Close the back of an air turbine, let its exhaust out, and keep fingers off the spinning shaft end. Distances run rearward from the joint face; angles are seen from the front, starting 25° above the right-hand horizontal.

- Housing: 96 mm across, chamber bore 70 mm. A 70 × 1.5 mm O-ring in a 74.2 × 1.15 mm step needs an inner wall.
- Screws: six M3 threads on an 86 mm circle, first at 30°.
- Rotor: last disc at -3.0 mm, with air ports reaching 31 mm across. The shaft and its nut, 11.6 mm over corners, reach 9.5 mm and can move back 0.4 mm.
- Exhaust: 4.6 g/s, with little back pressure.
- Two heaters, 5.95 mm thick, stand 1.6 mm proud at 42.5 mm radius, 180 and 240°. They must stay in, and each has two 1.2 mm leads, 2 mm apart.
- A circuit board stands from 5 mm back, more than 42 mm below the axis.
- Keep it light. 400 a year.

I make the cover from 6061 aluminium for its mass: turned from a sawn blank, then drilled and counterbored on the mill, and polished.

The plate is 3 mm thick, so it stays 2 mm clear of the circuit board. Its spigot, 69.9 mm across and 2.2 mm long, centres it, forms the O-ring's inner wall and stops 0.84 mm short of the last disc.

A 32 mm bore clears the discs' ports and runs into a cap 38 mm across. The cap's inside ends at 11 mm, so the shaft still has about 1 mm when it is pushed back. Twelve 4 mm vents in the cap's end are too small for a finger. Together they give 151 mm², and the exhaust leaves at about 25 m/s, which builds hardly any pressure.

Over each heater is a counterbore 6.5 mm wide and 1.8 mm deep. It leaves 0.2 mm of end play, and the 4 mm hole beyond it passes the leads but not the heater.

The model, in FreeCAD:

```python
"""Cover. z runs rearward from the joint face, so angles here run the other way round from the brief's, which are seen from the front. The spigot is the inner wall of the O-ring's gland; the cap shuts in the shaft's end, and its vents are the exhaust."""

import math

import FreeCAD as App
import Part
from FreeCAD import Vector

M3_CLEAR = 3.4
M3_SINK = 6.8
HOUSING_D = 96
COVER_T = 3
RIM_CHAMFER = 0.4
CHAMBER_D = 70
SPIGOT_L, SPIGOT_PLAY, EXHAUST_D = 2.2, 0.1, 32
CAP_D, CAP_L, CAP_WALL, VENTS, VENT_D, VENT_PCD = 38, 13, 2, 12, 4, 25
COVER_PCD, COVER_SCREWS, COVER_SCREW_ANGLE = 86, 6, 30
CARTRIDGE_PCD = 85
CARTRIDGE_ANGLES = (180, 240)
KEEPER_D = 6.5
KEEPER_DEPTH = 1.8


def cylinder(d, start, end, x=0, y=0):
    return Part.makeCylinder(d / 2, end - start, Vector(x, y, start))


def on_circle(pcd, angle):
    return pcd / 2 * math.cos(math.radians(angle)), pcd / 2 * math.sin(math.radians(angle))


def circles(shape, z):
    return [
        edge
        for edge in shape.Edges
        if isinstance(edge.Curve, Part.Circle) and abs(edge.Curve.Center.z - z) < 1e-6
    ]


SOCKETS = [on_circle(CARTRIDGE_PCD, angle) for angle in CARTRIDGE_ANGLES]
KEEPERS = [(x, -y) for x, y in SOCKETS]  # the same places on the cover

spigot_d = CHAMBER_D - SPIGOT_PLAY
disc = cylinder(HOUSING_D, 0, COVER_T)
disc = disc.makeChamfer(RIM_CHAMFER, circles(disc, 0) + circles(disc, COVER_T))
cover = disc.multiFuse([
    cylinder(spigot_d, -SPIGOT_L, 0),
    cylinder(CAP_D, COVER_T, CAP_L),
]).removeSplitter()
cover = cover.cut(cylinder(EXHAUST_D, -SPIGOT_L, CAP_L - CAP_WALL))
cover = cover.makeChamfer(RIM_CHAMFER, circles(cover, -SPIGOT_L) + circles(cover, CAP_L))

holes = []
for i in range(VENTS):
    x, y = on_circle(VENT_PCD, i * 360 / VENTS)
    holes.append(cylinder(VENT_D, CAP_L - CAP_WALL, CAP_L, x, y))

for i in range(COVER_SCREWS):
    x, y = on_circle(COVER_PCD, COVER_SCREW_ANGLE + i * 360 / COVER_SCREWS)
    holes.append(cylinder(M3_CLEAR, 0, COVER_T, x, y))
    # 90 degree countersink
    holes.append(Part.makeCone(M3_SINK / 2, 0, M3_SINK / 2, Vector(x, y, COVER_T), Vector(0, 0, -1)))

for x, y in KEEPERS:
    holes.append(cylinder(KEEPER_D, 0, KEEPER_DEPTH, x, y))
    holes.append(cylinder(VENT_D, 0, COVER_T, x, y))  # for the cartridge's leads

for hole in holes:
    cover = cover.cut(hole)

result = cover
Part.show(result)
```
